Through the middle of a pool robot's scrubbing brush runs a shaft that carries and turns it. From the brush's middle, a plastic core extends 194 mm each way; beyond it, hollow plastic journals turn in bushes centred at ±199.5 mm and offer sockets from 201 mm to a closed end at 208.2 mm, between end covers 424 mm apart. The drive enters at the left end with 2 N m at most, the brush may carry 75 N when the robot is set down on its nose, the shaft has to draw out sideways for a brush change, and 20,000 a year will live in chlorinated or salt water.

The shaft must turn together with three pieces and still slide out, so its section does the driving. A hexagon 10 mm across flats needs no keys, pins or milled flats. It is sawn from drawn 316 bar, which stands the water, and only its ends are machined.

With 75 N spread over the 399 mm between bushes, bending is 75 x 399 / 8 = 3.7 N m. That gives about 36 MPa and a sag of 0.5 mm, even if the brush core adds nothing. The torque of 2 N m adds about 11 MPa in shear.

At 416 mm long, the shaft enters each journal's socket by 7 mm and stops 0.2 mm short of its closed end. A longer shaft would soon push the journals against the end covers, so the length is held to 416 mm +0/-0.5. Both ends are chamfered at 30 degrees to a 9 mm tip, so that the hexagon finds its way through the long core and into the sockets.

The part in CadQuery (millimetres):

```python
"""Roller shaft."""

import math
import cadquery as cq

HEX = 10
HEX_L = 416
HEX_TIP = 9


def tan(degrees):
    return math.tan(math.radians(degrees))


def turned(profile):
    """A profile (r, z), turned about z."""
    return cq.Workplane("XZ").polyline(profile).close().revolve(360, (0, 0), (0, 1))


shaft = (
    cq.Workplane("XY")
    .polygon(6, HEX / math.cos(math.radians(30)))
    .extrude(HEX_L / 2, both=True)
    .intersect(turned([
        (0, -HEX_L / 2),
        (HEX_TIP / 2, -HEX_L / 2),
        (HEX_TIP / 2 + 3 * tan(30), 3 - HEX_L / 2),
        (HEX_TIP / 2 + 3 * tan(30), HEX_L / 2 - 3),
        (HEX_TIP / 2, HEX_L / 2),
        (0, HEX_L / 2),
    ]))  # lead-ins
)

result = shaft
```
